This block carries a parting blade on a lathe's tool post. A wedge above the blade, drawn rearward by a screw, clamps it.

- Post: 69.85 high. Its dovetail slides in a groove in this block with 60° flanks, 45.5 wide at its floor, 10.6 deep; fully engaged over 20 mm of height setting.
- Blades: 15.9 and 17.5 high, up to 3.2 thick, rising 4° toward the front, pressed against a wall.
- Wedge: 19 long, 14.5 high, 17.8 wide, inner edges chamfered 2, round nose, underside at 11° to its roof, outer face flush with the blade side.
- Screw: axis 10.8 inside that side and 7.45 below the wedge's roof; 82 long, M8 x 1, with M9 x 0.5 left-hand over the rear 12; enters from the rear.
- Height stud: M10 x 1, cup point, upright over the dovetail's middle, 9.4 from its floor.
- Loads: 13.7 kN from the wedge; 1,500 N down at the blade's tip.
- Within 100 long and 45 thick. Coolant and chips. 3,000 a year.

The wedge's 13.7 kN and the sliding dovetail call for hard, tough steel: 42CrMo4, milled from flat bar, tapped, hardened, then ground on the dovetail flanks and slot wall.

A height of 44.45 leaves 25.4 mm of the post for height setting. The blade rises 4° and the wedge tapers 11°, so the pocket falls 15° toward the rear. It is 15 high and 18 deep, which gives the wedge 0.5 and 0.2 mm of play. Its inner corners have R2, because the steel above bends about them.

The ledge falls 10° toward the wall and so draws the blade's foot inward; a groove in the wall frees the foot's corner. The screw hole lies behind the slot wall, with 1.5 mm of steel between thread and slot. Its thread ends 24 mm from the rear spot face and so stops the screw. The stud hole is blind, 9 deep with a flat floor for the cup point, and stays 3.3 mm clear of the pocket.

The model, in CadQuery:

```python
"""Body. x runs from the post side to the blade side, y from the front to the rear, z up from the underside."""

import cadquery as cq
from math import cos, radians, tan

LENGTH, WIDTH, HEIGHT = 89, 36.5, 44.45
FOOT = 10.5  # upright part of the front face
LEAN = 15  # the front leans back by this, and the pocket falls by it
EDGE = 0.8  # chamfer of the outer edges
BREAK = 0.3  # of the edges of slot and pocket
DOVETAIL_W, DOVETAIL_DEPTH, DOVETAIL_ANGLE = 45.5, 10.6, 60
DOVETAIL_LAND = 2.5  # blunt tip of each lip
DOVETAIL_EDGE = 0.5  # chamfer of its upper end
UNDERCUT, UNDERCUT_ANGLE = 0.3, 55  # the root of each flank falls away from the ground face
SLOT_H, SLOT_DEPTH = 19.05, 4.76
LEDGE_Z = 9.4  # its outer edge, at the front
RAKE = 4
LEDGE_ANGLE = 10  # the ledge falls toward the wall and draws the blade's foot in
RELIEF_W, RELIEF_DEPTH = 3, 5.5  # groove in the wall, its floor from the ledge's edge; as wide as the smallest radius mill
ROOT_R = 0.5  # in the corners of slot and groove
POCKET_W, POCKET_L, POCKET_DEPTH = 15, 42, 18
POCKET_R = 2  # the clamp bends the brow about this corner, so it is rounded wide; one radius all round the pocket
BROW = 4  # metal above the pocket's mouth
PITCH = 1  # of the stud's thread
SCREW_X = 25.7
REAR_D = 9
REAR_PITCH = 0.5
SPOTFACE_D, SPOTFACE_AT = 9.2, 84.5  # square start for drill and tap at the rear
REAR_TAP_DEPTH = 24  # the thread's end stops the screw
STUD_D = 10
STUD_X = 20
STUD_IN, STUD_TAP_DEPTH = 9, 7.5  # the point is driven onto the hole's flat floor
COUNTERSINK = 0.4  # at the mouth of the stud hole
MIDDLE = LENGTH / 2
DOVETAIL_LIP = DOVETAIL_W / 2 - (DOVETAIL_DEPTH - DOVETAIL_LAND) / tan(radians(DOVETAIL_ANGLE))
TOP_Y = (HEIGHT - FOOT) * tan(radians(LEAN))
MOUTH_Z = HEIGHT - (BROW + POCKET_W / 2) * cos(radians(LEAN))
MOUTH_Y = (MOUTH_Z - FOOT) * tan(radians(LEAN))
POCKET = (SCREW_X, MOUTH_Y, MOUTH_Z)  # at the mouth, on the screw's axis
SLOT = cq.Workplane("XZ", origin=(WIDTH, 0, LEDGE_Z)).transformed(rotate=(-RAKE, 0, 0))  # at the ledge's outer edge, square to the blade
WEDGE_OUTER = WIDTH - SCREW_X
BORE_D = REAR_D - REAR_PITCH  # the tap drill's hole, which the screw's tip and shank pass
THREAD_END = SPOTFACE_AT - REAR_TAP_DEPTH


def side_outline():
    """The body's outline in y and z."""
    return (
        cq.Sketch()
        .polygon([(0, 0), (LENGTH, 0), (LENGTH, HEIGHT), (TOP_Y, HEIGHT), (0, FOOT), (0, 0)])
        .vertices("<Y or >Y")
        .chamfer(EDGE)
        .reset()
    )


def dovetail_flank():
    """One side of the dovetail from lip to floor: x, and y from its middle."""
    slope = 1 / tan(radians(DOVETAIL_ANGLE))
    root = UNDERCUT / (1 / tan(radians(UNDERCUT_ANGLE)) - slope)
    return [(0, DOVETAIL_LIP + EDGE), (EDGE, DOVETAIL_LIP), (DOVETAIL_LAND, DOVETAIL_LIP),
            (DOVETAIL_DEPTH - root, DOVETAIL_W / 2 - root * slope), (DOVETAIL_DEPTH, DOVETAIL_W / 2 + UNDERCUT)]


body = (
    cq.Workplane("YZ")
    .placeSketch(side_outline())
    .extrude(WIDTH)
    .faces("<X or >X")
    .edges()
    .chamfer(EDGE)
)

# BXA dovetail
flank = dovetail_flank()
dovetail = (
    cq.Workplane("XY", origin=(0, MIDDLE, 0))
    .polyline([(x, -y) for x, y in flank] + flank[::-1])
    .close()
    .extrude(HEIGHT)
)
body = body.cut(dovetail)
dovetail_end = cq.selectors.BoxSelector(
    (DOVETAIL_LAND / 2, 0, HEIGHT - EDGE), (DOVETAIL_DEPTH + EDGE, LENGTH, HEIGHT + EDGE)
)
body = body.faces(">Z").edges(dovetail_end).chamfer(DOVETAIL_EDGE)

# Blade slot; the undercut ledge runs on into the relief in the wall
slot_profile = (
    cq.Sketch()
    .push([(-SLOT_DEPTH / 2, SLOT_H / 2)])
    .rect(SLOT_DEPTH, SLOT_H)
    .reset()
    .vertices("<X and >Y")
    .fillet(ROOT_R)
    .reset()
)
relief_profile = (
    cq.Sketch()
    .push([(0, RELIEF_W / 2)])
    .rect(2 * RELIEF_DEPTH, RELIEF_W)
    .reset()
    .vertices()
    .fillet(ROOT_R)
    .reset()
)
slot = SLOT.placeSketch(slot_profile).extrude(2 * LENGTH, both=True)
relief = (
    SLOT.transformed(rotate=(0, 0, LEDGE_ANGLE))
    .placeSketch(relief_profile)
    .extrude(2 * LENGTH, both=True)
)
body = body.cut(slot).cut(relief)

# Wedge pocket
pocket = (
    cq.Workplane("YZ", origin=POCKET)
    .transformed(rotate=(0, 0, -LEAN), offset=(0, 0, WEDGE_OUTER))
    .slot2D(2 * POCKET_L, POCKET_W)
    .extrude(-POCKET_DEPTH)
    .faces("<X")
    .edges()
    .fillet(POCKET_R)
)
body = body.cut(pocket)
side_edges = cq.selectors.BoxSelector(
    (WIDTH - EDGE, 2 * TOP_Y, 2 * EDGE), (WIDTH + EDGE, LENGTH - 2 * EDGE, HEIGHT - 2 * EDGE)
)
body = body.faces(">X").edges(side_edges).chamfer(BREAK)

# Draw screw hole: drilled from the rear into the pocket, and tapped M9 x 0.5 left hand
screw = cq.Workplane("ZX", origin=POCKET).transformed(rotate=(0, -LEAN, 0))
for start, d in ((0, BORE_D), (THREAD_END, REAR_D), (SPOTFACE_AT, SPOTFACE_D)):
    body = body.cut(screw.workplane(offset=start).circle(d / 2).extrude(LENGTH))

# Stud hole, blind and tapped M10 x 1
stud = (STUD_X, MIDDLE, HEIGHT)
body = body.faces(">Z").workplane(origin=stud).hole(STUD_D - PITCH, STUD_IN)
body = (
    body.faces(">Z")
    .workplane(origin=stud)
    .cskHole(STUD_D, STUD_D + 2 * COUNTERSINK, 90, STUD_TAP_DEPTH)
)

result = body
```
